- Last gear and output shaft of a servo: 4.9 N m at stall, 71 rpm, greased. It also carries the travel stop.
- Datum: shaft axis at the lower bearing's underside, z up, mm.
- Bearings, 6 bore x 3.5: z 0 to 3.5 and 15 to 18.5. Inner rings 7.9 outside.
- Driving pinion: 11 teeth, module 0.5, 25°, shift +0.35, centres 11.25, its axis toward -x, teeth z 6.75 to 11.8. Above it a wheel of R7.7 on the same axis, to z 14.7.
- Case roof over the gear: z 11.85. Above that, an R8.4 track, centred on +x, up to z 15 whose ends must stop the shaft at ±95°.
- Seal ring, 1 mm cord in a 7.6 bore, z 18.7 to 19.7.
- Clear of the case from z 20.1 to 25: 25-tooth servo spline 5.9 across, M3 horn screw.
- Sensor insert pressed in from below: root 3.08 x 3.88, z 4.6 to 7.6.
- 3,000 a year.

Shaft, wheel, spline, stop lug and a rectangular blind nest in one piece would take many cuts from bar. Metal injection moulding forms them together, with nest, core hole and wheel hollow all opening downward.

The centres give 2 x 11.25 / 0.5 - 11 = 34 teeth, shifted inward to suit the pinion. They are hobbed after moulding. The lug reaches R7.65, just inside the root radius of 7.7, so the hob passes it.

Stall puts 576 N on the 4.8 mm face. The flanks see about 2,300 MPa, hence 16MnCr5, case-hardened all over. At the spline's root, 5.22 mm with a 3 mm thread inside, torsion is about 200 MPa.

The journals are ground to 5.99 mm for bearings and seal. A 6.6 mm shoulder takes the upper bearing and clears the neighbouring wheel by 0.25 mm.

The case comes down over the spline with the seal ring already in it. Grooves that ended in square steps, 0.35 mm high, up to a sharp journal edge could cut the ring. So below z 20.1 their floors rise in a 30° cone, from 5.53 mm there to the journal's 5.99 mm at z 19.7. The cone's edges are rounded 0.1 mm, the one at the journal after grinding. In its bore the ring is 7.6 - 2 x 1 = 5.6 mm inside, and the teeth hold it wider still, so it meets the cone and not the step left below it, and the spline keeps its length clear of the case. The teeth run on down into the cone: ended at z 20.1, they would overhang it by 0.19 mm and lock the part in its mould.

CAD program (CadQuery, mm):

```python
"""Output gear."""

import cadquery as cq
from math import acos, cos, degrees, hypot, pi, radians, sin, sqrt, tan

BOTTOM_H, MIDDLE_H, TOP_H = 8, 19.3, 12.7
LOWER_SEAM = BOTTOM_H
UPPER_SEAM = LOWER_SEAM + MIDDLE_H
PLATEAU_H = 0.9
BOSS_H = 0.9
TOP_FULL_H = TOP_H + PLATEAU_H + BOSS_H
LEAD_IN = 0.3


class Gear:
    def __init__(self, module, teeth, shift, angle=20, backlash=0.01):
        self.module = module
        self.teeth = teeth
        self.shift = shift
        self.angle = angle
        self.backlash = backlash


SLOW_SHIFT = 0.35
ROOT_ROUND = 0.3
SLOW_ANGLE = 25
OUTPUT_WHEEL = Gear(0.5, 34, -SLOW_SHIFT, SLOW_ANGLE)


def pitch_d(gear):
    return gear.module * gear.teeth


def tip_d(gear):
    return gear.module * (gear.teeth + 2 + 2 * gear.shift)


def root_d(gear):
    return gear.module * (gear.teeth - 2.5 + 2 * gear.shift)


END_PLAY = 0.1
GEAR_ROOM = 0.25
WHEEL_3_T = 2.9
OUTPUT_WHEEL_T = 4.8
PINION_1_L, PINION_3_L = 3.05, OUTPUT_WHEEL_T + GEAR_ROOM + WHEEL_3_T
FLANGE_T = 0.2
FLOOR_T = 0.8
BOARD_T = 0.8
UNDER_BOARD = 1.4
OVER_BOARD = 0.3
MOTOR_L = 20
DECK_T = 1.9
BEARING_WIDTH = 3.5  # 618/6
JOURNAL_D = 5.99
RELIEF_H = 0.1
HUB_D, SHOULDER_D, SHOULDER_FILLET = 7.6, 6.6, 0.2
HOLLOW_BORE, HOLLOW_D, HOLLOW_H, CORE_D, CORE_H = 8.2, 12.2, 2.4, 2.4, 11.5  # the moulding is cored from below
HOLLOW_DRAFT = 3
LUG_W = 3.2
LUG_R = 7.65
SPLINE_TEETH, SPLINE_D, SPLINE_ROOT_D, SPLINE_LAND = 25, 5.9, 5.22, 0.1  # 25T servo spline with 90 degree grooves, tapped M3
SPLINE_L, SPLINE_CHAMFER, SPLINE_FILLET, SPLINE_ABOVE_BOSS = 5.3, 0.6, 0.1, 4.9
RUN_OUT_L, RUN_OUT_ANGLE, RUN_OUT_ROUND = SPLINE_L - SPLINE_ABOVE_BOSS, 30, 0.1  # the grooves rise to the journal in a cone, to spare the seal ring
HORN_THREAD_D, HORN_SINK_D = 3, 4.2
HORN_THREAD_L = 6.5
NEST_W, NEST_L, NEST_H, NEST_CORNER = 3, 3.8, 7.6, 0.5
BOARD_Z = FLOOR_T + UNDER_BOARD
BOARD_TOP = BOARD_Z + BOARD_T
MOTOR_FACE = BOARD_TOP + OVER_BOARD + MOTOR_L
DECK_Z = MOTOR_FACE + DECK_T
OUTPUT_Z = DECK_Z - BEARING_WIDTH
GEAR_1_Z = DECK_Z + FLANGE_T
GEAR_3_Z = GEAR_1_Z + PINION_1_L
CEILING_Z = GEAR_3_Z + PINION_3_L + END_PLAY + FLANGE_T
SPLINE_TOP = UPPER_SEAM + TOP_FULL_H + SPLINE_ABOVE_BOSS


def polar(radius, angle):
    return radius * cos(radians(angle)), radius * sin(radians(angle))


def level(z):
    return cq.Workplane("XY", origin=(0, 0, z))


def half_tooth(gear, radius):
    """Half the angle that a tooth covers at this radius."""
    pressure = radians(gear.angle)
    base = pitch_d(gear) / 2 * cos(pressure)
    roll = acos(min(base / radius, 1))
    thickness = gear.module * (pi / 2 + 2 * gear.shift * tan(pressure)) - gear.backlash
    return degrees(thickness / pitch_d(gear) + tan(pressure) - pressure - tan(roll) + roll)


def teeth(gear):
    """The outline of a spur gear with round roots, its first tooth on +x."""
    root, tip, pitch = root_d(gear) / 2, tip_d(gear) / 2, 360 / gear.teeth
    foot = root + ROOT_ROUND * gear.module
    flank = [(r, half_tooth(gear, r)) for r in (foot + (tip - foot) * k / 5 for k in range(6))]
    outline = cq.Workplane("XY").moveTo(*polar(foot, -flank[0][1]))
    for middle in (k * pitch for k in range(gear.teeth)):
        rise = [polar(r, middle - a) for r, a in flank]
        fall = [polar(r, middle + a) for r, a in reversed(flank)]
        outline = (
            outline.spline(rise[1:], includeCurrent=True)
            .threePointArc(polar(tip, middle), fall[0])
            .spline(fall[1:], includeCurrent=True)
            .threePointArc(polar(root, middle + pitch / 2), polar(foot, middle + pitch - flank[0][1]))
        )
    return outline.close()


def spline_points():
    """The serration: a narrow land at each tip, and between them a vee."""
    pitch, land = 360 / SPLINE_TEETH, degrees(SPLINE_LAND / SPLINE_D)
    tooth = ((SPLINE_D, -land), (SPLINE_D, land), (SPLINE_ROOT_D, pitch / 2))
    return [polar(diameter / 2, k * pitch + angle) for k in range(SPLINE_TEETH) for diameter, angle in tooth]


wheel, shoulder, top = GEAR_3_Z - OUTPUT_Z, CEILING_Z - END_PLAY - OUTPUT_Z, SPLINE_TOP - OUTPUT_Z
wheel_top = wheel + OUTPUT_WHEEL_T
journal_top = top - SPLINE_L

# spline with round roots and a chamfered end
spline_end = (
    cq.Workplane("XZ")
    .polyline([
        (SPLINE_D / 2 - SPLINE_CHAMFER, top),
        (SPLINE_D / 2 + SPLINE_CHAMFER, top - 2 * SPLINE_CHAMFER),
        (SPLINE_D / 2 + SPLINE_CHAMFER, top),
    ])
    .close()
    .revolve(360, (0, 0, 0), (0, 1, 0))
)
spline = (
    level(journal_top)
    .polyline(spline_points())
    .close()
    .extrude(SPLINE_L)
    .edges("|Z")
    .filter(lambda e: hypot(e.Center().x, e.Center().y) < SPLINE_ROOT_D / 2 + 0.01)
    .fillet(SPLINE_FILLET)
    .cut(spline_end)
)

# journals, run-out of the spline's grooves, hub, wheel and shoulder
gear = (
    cq.Workplane("XZ")
    .polyline([
        (0, 0),
        (JOURNAL_D / 2 - LEAD_IN, 0),
        (JOURNAL_D / 2, LEAD_IN),
        (JOURNAL_D / 2, journal_top),
        (JOURNAL_D / 2 - RUN_OUT_L * tan(radians(RUN_OUT_ANGLE)), journal_top + RUN_OUT_L),
        (0, journal_top + RUN_OUT_L),
    ])
    .close()
    .revolve(360, (0, 0, 0), (0, 1, 0))
    .edges("%CIRCLE")
    .filter(lambda e: e.Center().z > journal_top - 0.01)
    .fillet(RUN_OUT_ROUND)
    .union(level(BEARING_WIDTH).circle(HUB_D / 2).extrude(wheel - BEARING_WIDTH))
    .union(level(BEARING_WIDTH).circle(SHOULDER_D / 2).extrude(shoulder - BEARING_WIDTH))
    .union(teeth(OUTPUT_WHEEL).extrude(OUTPUT_WHEEL_T).translate((0, 0, wheel)))
)

# stop lug
lug_x = sqrt(LUG_R**2 - (LUG_W / 2) ** 2)
lug = (
    level(wheel_top)
    .moveTo(0, -LUG_W / 2)
    .lineTo(lug_x, -LUG_W / 2)
    .threePointArc((LUG_R, 0), (lug_x, LUG_W / 2))
    .lineTo(0, LUG_W / 2)
    .close()
    .extrude(shoulder - RELIEF_H - wheel_top)
)
gear = (
    gear.union(lug)
    .edges()
    .filter(lambda e: abs(e.Center().z - wheel_top) < 0.01 and hypot(e.Center().x, e.Center().y) < LUG_R - 1)
    .fillet(SHOULDER_FILLET)
)

# spline, with the thread for the horn screw
gear = gear.union(spline)
gear = gear.faces(">Z").workplane(origin=(0, 0, top)).cskHole(HORN_THREAD_D, HORN_SINK_D, 90, HORN_THREAD_L)

# nest of the sensor coupler with its lead-in, core hole and the hollow of the wheel
nest = level(0).rect(NEST_W, NEST_L).extrude(NEST_H).edges("|Z").fillet(NEST_CORNER)
draft = HOLLOW_H * tan(radians(HOLLOW_DRAFT))
hollow = (
    cq.Workplane("XZ")
    .polyline([
        (HOLLOW_BORE / 2, wheel),
        (HOLLOW_D / 2, wheel),
        (HOLLOW_D / 2 - draft, wheel + HOLLOW_H),
        (HOLLOW_BORE / 2 + draft, wheel + HOLLOW_H),
    ])
    .close()
    .revolve(360, (0, 0, 0), (0, 1, 0))
)
gear = (
    gear.cut(nest)
    .faces("<Z")
    .edges()
    .filter(lambda e: e.Length() < NEST_L)
    .chamfer(LEAD_IN)
    .cut(level(0).circle(CORE_D / 2).extrude(CORE_H))
    .cut(hollow)
)

result = gear
```
